This is the load-bearing arm of a robot vacuum's left drive wheel, 500,000 a year, from moulds that open along z only. Measured from the wheel's axis (x to the motor, y down, z inward from the hub's outer face), it holds a 10 mm bush at z 10.7 to 16.7, a 32 mm motor at (54, 0) with its face at z 20 and two M2 holes 17 mm apart, and 2 mm gear pins at (42.56, 1.21), (31, −2) and (16.89, 3.24); a cover closes it at z 24.7 with five screws. It swings on a 4 mm pin at (54, 22), carries 17 N from a tyre 71 mm across and 20.5 mm wide, and takes a 0.6 N m spring beyond the motor, among hair and water. A 26 mm gear turns on the wheel's axis at z 17.8 to 24.1, inside the hub's 52.4 mm rim. Two rings on the hub stand toward the housing about the same axis: one 43.2 to 46 mm across, up to z 14.9, and one 15 to 17.8 mm across, up to z 12.7.

The gear at z 17.8 lies inside the wheel, so the floor drops there into a dish 50 mm across, which clears the hub's rim. Its wall runs on to z 10.5 as a guard against hair.

PC-ABS is moulded with all draft along z. The motor's cradle has 0.1 mm of radial play at the motor's face and 0.4 mm at its mouth. Between can and tyre there is only 54 − 16 − 35.5 = 2.5 mm, so the shield wall there thins to 0.9 mm.

The pivot boss runs from z −1 to 21.5. Its middle is the tyre's middle, so the 17 N does not tilt the arm on its pin. The spring hook stands outside the cradle, where both mould halves reach it.

Bush and pins sit in bores 0.04 mm over size, gripped by crush ribs, which keeps the bosses from being stretched. A tongue 1.2 mm high stands inside the cover's seam.

CAD program (build123d, mm):

```python
"""Left housing. The sizes and functions below draw the right one, with y up; the last lines mirror it, so that y is down."""

import math
from functools import cache
from build123d import *

DRAFT = 1  # degrees on short moulded walls
DEEP_DRAFT = 0.7  # on deep ones
LAND = 2.9  # the length without draft in a seat that grips
SEAT_PLAY = 0.04  # bushes and pins are clear of their bores, so that the bosses stay under 0.4% of strain
CRUSH = 0.06  # across the crush ribs that hold them
CRUSH_RIB_D = 0.5
WALL = 1.5
TYRE_D = 70  # as moulded; stretched over the rim it grows by 1
MOTOR_AT = (54, 0)
WHEEL_END_R = 20.5
MOTOR_END_R = 15
FLOOR_Z = 21.5  # outer face of the floor, and the housing's parting
FLOOR_TOP = FLOOR_Z + WALL
SEAM_Z = 24.7
TONGUE_T = 0.9
TONGUE_H = 1.2
TONGUE_PLAY = 0.15
DISH_R = 25  # runs inside the hub's rim and holds the last stage
DISH_Z = 15.9
DISH_TOP = DISH_Z + WALL
DISH_RIB_H = 2.4
GUARD_Z = 10.5  # the dish's wall goes on down between the hub's rim and its outer ring, against hair and water
GUARD_T = 1.3
DOWELS_AT = [(-16.1, 0), (64.3, 0)]  # moulded on the cover
DOWEL_D = 2.5
DOWEL_PLAY = 0.25  # in their sockets, taken up by crush ribs
DOWEL_RIBS = (4, 2)  # the second dowel is held across the arm only, and leaves room for shrinkage along it
DOWEL_BOSS_D = 5  # at its foot
DOWEL_DRAFT = 0.5
MOTOR_D = 32
MOTOR_FACE_Z = 20
MOTOR_BOSS_D = 6.4
MOTOR_SCREW_R = 8.5
MOTOR_TURN = 86  # direction of the tags and the screw holes
MOTOR_SEAT_TOP = MOTOR_FACE_Z + WALL
MOTOR_PILOT_D = MOTOR_BOSS_D + 0.12  # the pinion, 6.3 over its teeth, passes through it
CRADLE_R = 17.9
CRADLE_BORE_R = MOTOR_D / 2 + 0.4  # at its mouth
BAND_Z = (2.2, 12.4)
SKIRT_Z = -4.3
SKIRT_X = (48.2, 42)  # where the skirt ends above and below the motor
WINDOW_ANGLE = 31  # where the window beside the band begins
DECK_Z = -1.1
SHIELD_X = TYRE_D / 2 + 1  # the deck's face toward the tyre
SHIELD_R = TYRE_D / 2 + 1.5  # 1 clear of the stretched tyre
SHIELD_T = 1.6
SHIELD_DRAFT = 0.5  # of its face toward the tyre, which has the motor's bore close behind it
SHIELD_LIP_ANGLE = 17  # so far it reaches out to the skirt's edge
SHIELD_ANGLE = 28  # how far the shield follows the tyre below the arm: its tip rides 24 above the floor, over a 20 mm sill
HOOK_Z = (5.6, 7.5, 9.6, 11.5)  # foot, and tops of rib, neck and head
HOOK_HEAD = [(72, 9.8), (73.7, 8.2), (78.8, 13.1), (77.3, 14.9)]
HOOK_NECK = [(69.6, 7), (70.6, 4), (74.6, 9.2), (73, 10.4)]
HOOK_RIB = [(70, 6), (70.9, 2.5), (76.2, 6.8), (79.8, 12.6), (78.9, 13.7), (76.5, 13.6)]
HOOK_ACCESS = [(17, 5), (31, 3), (31, 40), (20, 40), (17, 29)]  # radius and angle about the motor; here the cradle has a pad that is drafted toward +Z
PIVOT_AT = (54, -22)
PIVOT_BOSS_D = 8
PIVOT_BORE_D = 4.1  # reamed, for the host's 4 mm pin
PIVOT_Z = -1
DECK_POCKET = [(37.7, 9), (44, 14.8), (37.7, 15.3)]
CLIP_ANGLE = -48  # wire clip beside the pivot boss
CLIP_Z = 6
EAR_ANGLES = (125, -105)
EAR_R = 13.4
PILOT_D = 1.85  # at the mouth; 1.7 at the last full thread
PILOT_Z = 17.6  # its floor at the two end screws; the other three pilots run right through the housing's floor
SCREW_CLEAR_D = 2.4
SCREW_BOSS_D = 4.6
SCREW_BUMP_R = 3.7
END_BOSS_TOP = 26.8
HIGH_BOSS_TOP = 28.2  # under the middle screw and the two at the motor's end
END_SCREW_R = 18.7
END_SCREW_ANGLE = 120
MID_SCREW_AT = (30, -12.6)
STAGES = [(0.5, 10, 36), (0.5, 14, 34), (0.7, 12, 31), (0.8, 12, 31)]
SHIFT = 0.3  # plus on pinions, minus on wheels
SECOND_AT = (31, 2)  # the second gear's pin
FIRST_Z = (22.9, 24.6, 32)  # wheel below, pinion above
SECOND_Z = (25.1, 29, 32)  # pinion below, wheel above
THIRD_Z = (17.7, 25.1, 28.5)  # pinion below, wheel above
END_PLAY = 0.15  # at each end of a gear
GEAR_RECESS = 0.4  # in the floor under the first gear
PIN_D = 2  # ISO 8734
PIN_Z = (MOTOR_FACE_Z, 22.4, 14.6)  # the first is pressed flush, and stands on the motor's face
PIN_RIBS = 3  # they hold a pin for assembly; then it is captive under the cover
PIN_BOSS_D = 4.6
AXLE_BUSH = (6, 10, 6)  # bore, outside, length
AXLE_BUSH_RIBS = 6
AXLE_BUSH_Z = 10.7
AXLE_BUSH_TOP = AXLE_BUSH_Z + AXLE_BUSH[2]
BEARING_BOSS_D = 14
BEARING_BOSS_Z = AXLE_BUSH_Z - 1
SHIM = (6, 12, 0.5)  # DIN 988
SHIM_PLAY = 0.1  # on each face


def polar(r, angle, about=(0, 0)):
    return about[0] + r * math.cos(math.radians(angle)), about[1] + r * math.sin(math.radians(angle))


def bearing(a, b):
    return math.degrees(math.atan2(b[1] - a[1], b[0] - a[0]))


def between(a, ra, b, rb):
    """The point ra from a and rb from b, to the right of the line from a to b."""
    d = math.dist(a, b)
    return polar(ra, bearing(a, b) - math.degrees(math.acos((ra**2 + d**2 - rb**2) / (2 * ra * d))), a)


CENTRES = [m * (small + large) / 2 for m, small, large in STAGES]
FIRST_AT = between(SECOND_AT, CENTRES[1], MOTOR_AT, CENTRES[0])
THIRD_AT = between((0, 0), CENTRES[3], SECOND_AT, CENTRES[2])
PIN_AT = [FIRST_AT, SECOND_AT, THIRD_AT]
GEAR_Z = [FIRST_Z, SECOND_Z, THIRD_Z]
EARS_AT = [polar(EAR_R, angle, MOTOR_AT) for angle in EAR_ANGLES]
END_SCREWS_AT = [polar(END_SCREW_R, way * END_SCREW_ANGLE) for way in (1, -1)]
SCREW_BOSSES = [*((at, DISH_TOP, END_BOSS_TOP) for at in END_SCREWS_AT), (MID_SCREW_AT, FLOOR_TOP, HIGH_BOSS_TOP), *((at, MOTOR_SEAT_TOP, HIGH_BOSS_TOP) for at in EARS_AT)]  # place, foot and top
MOTOR_SCREWS_AT = [polar(way * MOTOR_SCREW_R, MOTOR_TURN, MOTOR_AT) for way in (1, -1)]
FLANK_ANGLE = math.degrees(math.acos((WHEEL_END_R - MOTOR_END_R) / MOTOR_AT[0]))  # where the flanks leave the round ends


def tip_r(stage):
    """Radius over the teeth of a stage's wheel."""
    module, _, count = STAGES[stage]
    return module * (count / 2 + 1 - SHIFT)


def flank_y(x):
    """Height of the gearbox's upper flank."""
    return (WHEEL_END_R - x * math.cos(math.radians(FLANK_ANGLE))) / math.sin(math.radians(FLANK_ANGLE))


def disc(at, d):
    with BuildSketch() as sketch:
        with Locations(at):
            Circle(d / 2)
    return sketch.sketch


def outline(points, r=0):
    """A polygon, with its corners rounded."""
    turns = sum(a[0] * b[1] - b[0] * a[1] for a, b in zip(points, [*points[1:], points[0]]))
    with BuildSketch() as sketch:
        Polygon(*(points if turns > 0 else points[::-1]), align=None)
        if r:
            fillet(sketch.vertices(), r)
    return sketch.sketch


def bar(a, b, width):
    """A strip from a to b."""
    side = bearing(a, b) + 90
    return outline([polar(way * width / 2, side, end) for way, end in ((1, a), (-1, a), (-1, b), (1, b))])


def arm_outline(inset=0.0):
    """The gearbox in plan: two round ends and their tangents."""
    big, small = WHEEL_END_R - inset, MOTOR_END_R - inset
    with BuildSketch() as sketch:
        with BuildLine():
            ThreePointArc(polar(big, FLANK_ANGLE), (-big, 0), polar(big, -FLANK_ANGLE))
            Line(polar(big, -FLANK_ANGLE), polar(small, -FLANK_ANGLE, MOTOR_AT))
            ThreePointArc(polar(small, -FLANK_ANGLE, MOTOR_AT), polar(small, 0, MOTOR_AT), polar(small, FLANK_ANGLE, MOTOR_AT))
            Line(polar(small, FLANK_ANGLE, MOTOR_AT), polar(big, FLANK_ANGLE))
        make_face()
    return sketch.sketch


def drawn(sketch, start, end, taper=DRAFT, mode=Mode.ADD):
    """Extrudes a sketch from the height start to end; it narrows on the way by its taper."""
    way = (0, 0, 1 if end > start else -1)
    solid = extrude(sketch.face().moved(Pos(Z=start)), amount=abs(end - start), dir=way, mode=Mode.PRIVATE).solid()
    if taper:
        solid = solid.draft(solid.faces().filter_by(Plane.XY, reverse=True), Plane((0, 0, start), z_dir=way), taper)
    return add(solid, mode=mode)


def cored(sketch, start, end, taper=DRAFT):
    return drawn(sketch, start, end, taper, Mode.SUBTRACT)


def lead_in(at, d, z, way, size=0.3):
    """A chamfer at the mouth of a bore that opens toward way (1: +Z)."""
    cored(disc(at, d + 2 * size), z, z - way * (size + 0.1), 45)


def crush_ribs(at, d, count, start, end, taper=0.0):
    """Round ribs along a bore, which centre and grip what has the diameter d."""
    for k in range(count):
        drawn(disc(polar((d - CRUSH + CRUSH_RIB_D) / 2, (k + 0.5) * 360 / count, at), CRUSH_RIB_D), start, end, taper)


def seat(at, d, floor, mouth, ribs, chamfer=0.3):
    """A moulded bore with crush ribs for a bush or pin of diameter d: straight for its land, then drafted up to a chamfered mouth."""
    way, rest, bore = math.copysign(1, mouth - floor), max(abs(mouth - floor) - LAND, 0), d + SEAT_PLAY
    cored(disc(at, bore), floor, mouth - way * rest, 0)
    if rest > chamfer:
        cored(disc(at, bore), mouth - way * rest, mouth, -DRAFT)
    lead_in(at, bore + 2 * rest * math.tan(math.radians(DRAFT)), mouth, way, chamfer)
    crush_ribs(at, d, ribs, mouth - way * (chamfer + 0.2), floor)


def rim_at(part, z):
    """The outer edges of the flat faces at that height."""
    return [e for f in part.faces().filter_by(Plane.XY) if abs(f.center().Z - z) < 1e-4 for e in f.outer_wire().edges()]


def window_outline():
    """What the mould's upper half takes out of the cradle, down to the band: it passes outside the gearbox."""
    r, low = MOTOR_END_R, WINDOW_ANGLE
    with BuildSketch() as sketch:
        with BuildLine():
            ThreePointArc(polar(r, low, MOTOR_AT), polar(r, (low + FLANK_ANGLE) / 2, MOTOR_AT), polar(r, FLANK_ANGLE, MOTOR_AT))
            Polyline(polar(r, FLANK_ANGLE, MOTOR_AT), (SHIELD_X - 4, flank_y(SHIELD_X - 4)), (SHIELD_X - 4, 26), (MOTOR_AT[0] + 24, 26), polar(26, low, MOTOR_AT), polar(r, low, MOTOR_AT))
        make_face()
    return sketch.sketch


def hook_access():
    """The room above the spring hook that the mould's upper half reaches down through."""
    with BuildPart(mode=Mode.PRIVATE) as room:
        drawn(outline([polar(r, angle, MOTOR_AT) for r, angle in HOOK_ACCESS]), FLOOR_Z, HOOK_Z[0])
    return room.part


def cradle():
    """Motor cradle with band, skirt, deck, tread shield, wire clip and pivot boss, drafted toward -Z; window, hook and the pad above it toward +Z."""
    deck_y = lambda x: flank_y(x) + 0.45
    access = hook_access()
    with BuildPart() as part:
        drawn(disc(MOTOR_AT, 2 * CRADLE_R + 0.2), FLOOR_Z, HOOK_Z[0], -DEEP_DRAFT)
        add(access, mode=Mode.INTERSECT)
        drawn(disc(MOTOR_AT, 2 * CRADLE_R), FLOOR_Z, SKIRT_Z, DEEP_DRAFT)
        # the ring is cut back to the band's edge, except for the skirt that faces the tyre
        for way, x in zip((1, -1), SKIRT_X):
            with BuildSketch(Plane.XZ):
                Polygon((x - 6, SKIRT_Z - 1), (80, SKIRT_Z - 1), (80, BAND_Z[0]), (x + 0.4, BAND_Z[0]), (x, SKIRT_Z), (x - 6, SKIRT_Z), align=None)
                fillet(vertices().filter_by(lambda v: abs(v.X - x) < 0.01), 2.8)
                fillet(vertices().filter_by(lambda v: abs(v.X - x - 0.4) < 0.01), 1.5)
            extrude(amount=-way * 25, mode=Mode.SUBTRACT)
        back = SHIELD_R + SHIELD_T
        with BuildSketch(mode=Mode.PRIVATE) as shield:
            with BuildLine():
                ThreePointArc(polar(back, -SHIELD_ANGLE), polar(back, -20), polar(back, -11))
                Polyline(polar(back, -11), (42, -7.2), (48, 0), (48, deck_y(48)), (SHIELD_X, deck_y(SHIELD_X)), (SHIELD_X, 0), polar(SHIELD_R - 2, -SHIELD_ANGLE), polar(back, -SHIELD_ANGLE))
            make_face()
        drawn(shield.sketch, FLOOR_Z, DECK_Z, DEEP_DRAFT)
        drawn(outline([(SHIELD_X, -2), polar(SHIELD_R - 1, -SHIELD_LIP_ANGLE), polar(back - 0.35, -SHIELD_LIP_ANGLE), polar(back - 0.35, -10.5), (39, -6.7), (39, -2)]), DECK_Z, SKIRT_Z, DEEP_DRAFT)
        cored(disc((0, 0), 2 * SHIELD_R + 0.4), SKIRT_Z, FLOOR_Z, SHIELD_DRAFT)  # room for the tyre
        cored(outline(DECK_POCKET, 0.9), DECK_Z, FLOOR_Z - 0.2)
        drawn(disc(PIVOT_AT, PIVOT_BOSS_D), FLOOR_Z, PIVOT_Z)
        drawn(bar(polar(CRADLE_R - 1, -90, MOTOR_AT), PIVOT_AT, 5), FLOOR_Z, BAND_Z[0], DEEP_DRAFT)
        clip = [polar(r, CLIP_ANGLE + a, MOTOR_AT) for r, a in ((17, 2.5), (22.8, 2), (22.8, -17), (21.3, -17), (21.3, -2), (17, -2.5))]
        drawn(outline(clip), FLOOR_Z, CLIP_Z, DEEP_DRAFT)
        cored(disc(MOTOR_AT, 2 * CRADLE_BORE_R), SKIRT_Z, MOTOR_FACE_Z, DEEP_DRAFT)
        cored(window_outline(), FLOOR_Z, BAND_Z[1])
        # spring hook
        drawn(outline(HOOK_RIB, 0.4), HOOK_Z[0], HOOK_Z[1])
        drawn(outline(HOOK_NECK), HOOK_Z[0], HOOK_Z[2])
        drawn(outline(HOOK_HEAD, 0.8), HOOK_Z[0], HOOK_Z[3])
        fillet(rim_at(part.part, HOOK_Z[3]), 0.6)
        cored(disc(PIVOT_AT, PIVOT_BORE_D), FLOOR_Z, PIVOT_Z, 0)
        lead_in(PIVOT_AT, PIVOT_BORE_D, FLOOR_Z, 1)
        lead_in(PIVOT_AT, PIVOT_BORE_D, PIVOT_Z, -1)
    return part.part


def dish_gutter():
    """The part of the dish that lies outside the gearbox's walls."""
    with BuildPart() as part:
        drawn(disc((0, 0), 2 * (DISH_R - 1.4)), FLOOR_Z, DISH_TOP)
        cored(arm_outline(-(FLOOR_Z - DISH_TOP) * math.tan(math.radians(DRAFT))), DISH_TOP, SEAM_Z)
        for at in END_SCREWS_AT:
            cored(disc(at, 2 * SCREW_BUMP_R + 0.1), DISH_TOP, SEAM_Z)
    return part.part


@cache
def make_right_housing():
    inner = WALL + TONGUE_PLAY + TONGUE_T
    ring, gutter = cradle(), dish_gutter()
    with BuildPart() as housing:
        drawn(arm_outline(), FLOOR_Z, SEAM_Z)
        drawn(disc((0, 0), 2 * DISH_R), FLOOR_Z, GUARD_Z, DEEP_DRAFT)
        cored(disc((0, 0), 2 * (DISH_R - GUARD_T)), GUARD_Z, DISH_Z, DEEP_DRAFT)
        for at in END_SCREWS_AT:
            drawn(disc(at, 2 * SCREW_BUMP_R + 0.1), DISH_TOP, SEAM_Z)
        drawn(disc(EARS_AT[1], 2 * SCREW_BUMP_R + 0.1), FLOOR_Z, SEAM_Z)
        add(gutter, mode=Mode.SUBTRACT)
        add(ring)
        drawn(arm_outline(WALL + TONGUE_PLAY), SEAM_Z, SEAM_Z + TONGUE_H)
        # the room for the gears: main floor, the dish of the last stage, the motor's seat
        cored(arm_outline(inner), SEAM_Z + TONGUE_H, FLOOR_TOP)
        with BuildSketch(mode=Mode.PRIVATE) as sump:
            add(arm_outline(inner + 0.2))
            Circle(DISH_R - 1.3, mode=Mode.INTERSECT)
        cored(sump.sketch, FLOOR_TOP, DISH_TOP)
        cored(disc(MOTOR_AT, 2 * (MOTOR_END_R - inner - 0.3)), FLOOR_TOP, MOTOR_SEAT_TOP)
        cored(disc(FIRST_AT, 2 * tip_r(0) + 1), FLOOR_TOP, FLOOR_TOP - GEAR_RECESS)
        cored(disc(MOTOR_AT, MOTOR_PILOT_D), MOTOR_FACE_Z, MOTOR_SEAT_TOP, 0)
        lead_in(MOTOR_AT, MOTOR_PILOT_D, MOTOR_FACE_Z, -1)
        for at in MOTOR_SCREWS_AT:
            cored(disc(at, SCREW_CLEAR_D), MOTOR_SEAT_TOP, MOTOR_FACE_Z, 0)
        # boss of the axle's bush, which reaches into the hub
        drawn(disc((0, 0), BEARING_BOSS_D), DISH_Z, BEARING_BOSS_Z)
        drawn(disc((0, 0), SHIM[1] + 3.6), DISH_Z, DISH_Z - 1)
        for angle in range(30, 390, 60):
            drawn(bar(polar(BEARING_BOSS_D / 2 - 1, angle), polar(15, angle), 1.1), DISH_Z, DISH_Z - DISH_RIB_H)
        cored(disc((0, 0), SHIM[1] + 0.8), DISH_TOP, AXLE_BUSH_TOP - SHIM_PLAY)
        seat((0, 0), AXLE_BUSH[1], AXLE_BUSH_Z, AXLE_BUSH_TOP - SHIM_PLAY, AXLE_BUSH_RIBS)
        cored(disc((0, 0), AXLE_BUSH[0] + 0.6), AXLE_BUSH_Z, BEARING_BOSS_Z, 0)
        # seats of the gear pins, whose tops carry the gears
        for at, gear_z, pin_z, floor in zip(PIN_AT, GEAR_Z, PIN_Z, (MOTOR_SEAT_TOP, FLOOR_TOP - GEAR_RECESS, DISH_TOP)):
            drawn(disc(at, PIN_BOSS_D), floor, gear_z[0] - END_PLAY)
            if pin_z < DISH_Z:
                drawn(disc(at, PIN_BOSS_D), DISH_Z, pin_z - 1)
            seat(at, PIN_D, pin_z, gear_z[0] - END_PLAY, PIN_RIBS, 0.2)
        # sockets of the cover's dowels
        for at, angle, foot, ribs in zip(DOWELS_AT, (180, 0), (DISH_TOP, MOTOR_SEAT_TOP), DOWEL_RIBS):
            with BuildSketch(mode=Mode.PRIVATE) as boss:  # its square back joins the wall
                add(disc(at, DOWEL_BOSS_D))
                add(bar(at, polar(DOWEL_BOSS_D / 2 + 0.05, angle, at), DOWEL_BOSS_D))
            drawn(boss.sketch, foot, HIGH_BOSS_TOP, DEEP_DRAFT)
            cored(disc(at, DOWEL_D + DOWEL_PLAY), HIGH_BOSS_TOP, foot + 0.5, DOWEL_DRAFT)
            lead_in(at, DOWEL_D + DOWEL_PLAY, HIGH_BOSS_TOP, 1, 0.2)
            crush_ribs(at, DOWEL_D, ribs, HIGH_BOSS_TOP - 0.5, foot + 0.5, -DOWEL_DRAFT)
        # screw bosses
        for x, y in (MID_SCREW_AT, EARS_AT[0]):
            drawn(bar((x, y), (x, math.copysign(flank_y(x) - inner + 0.4, y)), 3), FLOOR_TOP, SEAM_Z + TONGUE_H - 0.3)
        for at, foot, top in SCREW_BOSSES:
            drawn(disc(at, SCREW_BOSS_D + 0.4), foot, SEAM_Z - 0.2)
            drawn(disc(at, SCREW_BOSS_D), SEAM_Z - 0.2, top)
            cored(disc(at, PILOT_D), top, PILOT_Z, DEEP_DRAFT)
            lead_in(at, PILOT_D, top, 1)
    return housing.part


with BuildPart() as housing:
    add(mirror(make_right_housing(), Plane.XZ, mode=Mode.PRIVATE))

result = housing.part
```
